Upper housing of a bench unit that holds three reagent bottles and a spare glass cell, with two air pumps inside. Datum: bench level, centre of the 220 x 284 mm footprint, y to the rear.

- Contents: two bottles 86 mm across, one of 101 mm (about 15 N when full) and a cell of 72 mm. All lift straight out and must not topple.
- Lower housing: meets the shell at z 22, outer corners 16 mm. Its lip stands 2 mm higher, with its outer face 1.6 mm in from the outside.
- Four screw towers of the lower housing, for 3.5 mm tapping screws from below, end at (-52, -60, 42), (52, -60, 42), (-47, 45, 52) and (51, 58, 81).
- Pumps near the middle reach up to z 48.
- A rear panel with air and electric sockets, 136 mm wide and leaning 14° forward, needs an opening. The sockets lie between x -60 and x 35, centred at z 39, and stand out 12 mm; the shell comes down over them.
- Height up to 140 mm.
- Solvent spills (mainly methanol), ethanol wipes. 1,000 a year.

Spilled solvent must not reach the pumps, so bottles and cell stand in closed wells, moulded in one piece with the top. The shell is moulded in flame-retardant PBT with 3 mm walls, which suits the pumps' wiring and the volume, and withstands methanol and ethanol. Flame-retardant ABS does not suit the solvent: methanol crazes and softens ABS, and a closed well keeps a spill standing on it, right over a screwed boss. Unfilled PBT shrinks by 1.5 to 2%, where ABS shrinks by about 0.5%, so the mould is cut larger to suit. The model below has the part's finished size.

Each well sits over a screw tower. A boss under its floor meets the tower, so a full bottle's weight goes straight down into the lower housing. The screw hole stops 1.8 mm short of the well, which stays tight.

The 500 mL wells have their floors at z 55, so their undersides lie 4 mm above the pumps' tops. The others are at z 65 and 94. Mouths are 90, 105 and 74 mm wide: 2 mm a side for bottles, 1 mm for the cell. With 1° of draft at least 0.5 mm a side is left at the floors. With the top at z 121, the bottles stand 56 to 66 mm deep.

The ends lean 14°, like the socket panel, which shows through a window 126 mm wide. Without a rim on the top, solvent that runs over its rear edge flows down the leaning wall and past the panel into the pumps' housing. So a rim 3 mm high and 2 mm thick at its foot stands along the rear edge, up to z 124. It ends at the round corners, 31 mm beyond the window on each side, and spills leave over the front and the sides. A rebate inside the lower edge takes the lip.

The part in CadQuery (millimetres):

```python
"""Solvent shell, in flame-retardant PBT. Drawn at its finished size: the mould adds the shrinkage."""

from math import cos, radians, tan
import cadquery as cq

WALL = 3
DRAFT = 1
SHUT_OFF = 3
LIP_H = 2
TRAY_W = 220
TRAY_D = 284
TRAY_SEAM = 22
TRAY_TOP = 121
TRAY_LEAN = 14
TRAY_CORNER = 16
WELLS = {"solvent": (-52, -60, 90, 55), "titrant": (52, -60, 90, 55), "waste": (-47, 45, 105, 65), "cell": (51, 58, 74, 94)}  # x, y, mouth, floor
AIR_PANEL = 136
RIM_H = 3
RIM_T = 2


def slope(angle):
    return tan(radians(angle))


def peg(d, root, tip, x=0, y=0, draft=DRAFT):
    """A drafted boss or core, d across at its tip."""
    radii = (d / 2 + abs(tip - root) * slope(draft), d / 2)
    r0, r1 = radii if tip > root else radii[::-1]
    return cq.Workplane(obj=cq.Solid.makeCone(r0, r1, abs(tip - root), cq.Vector(x, y, min(root, tip))))


def wedge(plane, width, lean, z0, z1, inset):
    """A long bar between two leaning walls, width apart at the seam."""
    h0, h1 = (width / 2 - inset / cos(radians(lean)) - (z - TRAY_SEAM) * slope(lean) for z in (z0, z1))
    return cq.Workplane(plane).polyline([(-h0, z0), (h0, z0), (h1, z1), (-h1, z1)]).close().extrude(300, both=True)


def casing(z0, z1, corner, inset):
    """The block inside four leaning walls, with round corners."""
    return (
        wedge("XZ", TRAY_W, DRAFT, z0, z1, inset)
        .intersect(wedge("YZ", TRAY_D, TRAY_LEAN, z0, z1, inset))
        .edges("not #Z")
        .fillet(corner - inset)
    )


def tray_body(inset):
    body = (
        casing(TRAY_SEAM - bool(inset), TRAY_TOP - inset, TRAY_CORNER, inset)
        .faces(">Z")
        .edges()
        .chamfer(2.5 - 0.6 * inset)
    )
    for x, y, d, floor in WELLS.values():
        body = body.cut(peg(d + 2 * inset - 2 * (TRAY_TOP - floor) * slope(DRAFT), TRAY_TOP + 1, floor - inset, x, y))
    return body


TRAY_SCREWS = [(x, y, floor - 13) for x, y, _, floor in WELLS.values()]


def air_window():
    z0, z1 = TRAY_SEAM - 1, TRAY_SEAM + 32
    h0 = (AIR_PANEL - 10) / 2
    h1 = h0 - (z1 - z0) * slope(SHUT_OFF)
    return (
        cq.Workplane("XZ", origin=(0, TRAY_D / 2 - 2, 0))
        .polyline([(-h0, z0), (h0, z0), (h1, z1), (-h1, z1)])
        .close()
        .extrude(16, both=True)
    )


def rear_rim():
    """Keeps spills on the top from running down the rear wall into the window."""
    edge = TRAY_D / 2 - (TRAY_TOP - TRAY_SEAM) * slope(TRAY_LEAN)
    return (
        cq.Workplane("XY", origin=(0, edge - 1.5 * RIM_T, TRAY_TOP - 1))
        .rect(TRAY_W - 2 * TRAY_CORNER, RIM_T)
        .extrude(RIM_H + 1, taper=DRAFT)
    )


rebate = casing(TRAY_SEAM - 1, TRAY_SEAM + LIP_H + 0.3, TRAY_CORNER, WALL / 2 - 0.1)

shell = tray_body(0).cut(tray_body(WALL)).cut(rebate).cut(air_window()).union(rear_rim())
for x, y, z in TRAY_SCREWS:
    shell = shell.union(peg(8, z + 11, z, x, y))
for x, y, z in TRAY_SCREWS:
    shell = shell.cut(cq.Workplane("XY", origin=(x, y, z)).circle(2.8 / 2).extrude(11.2))

result = shell
```
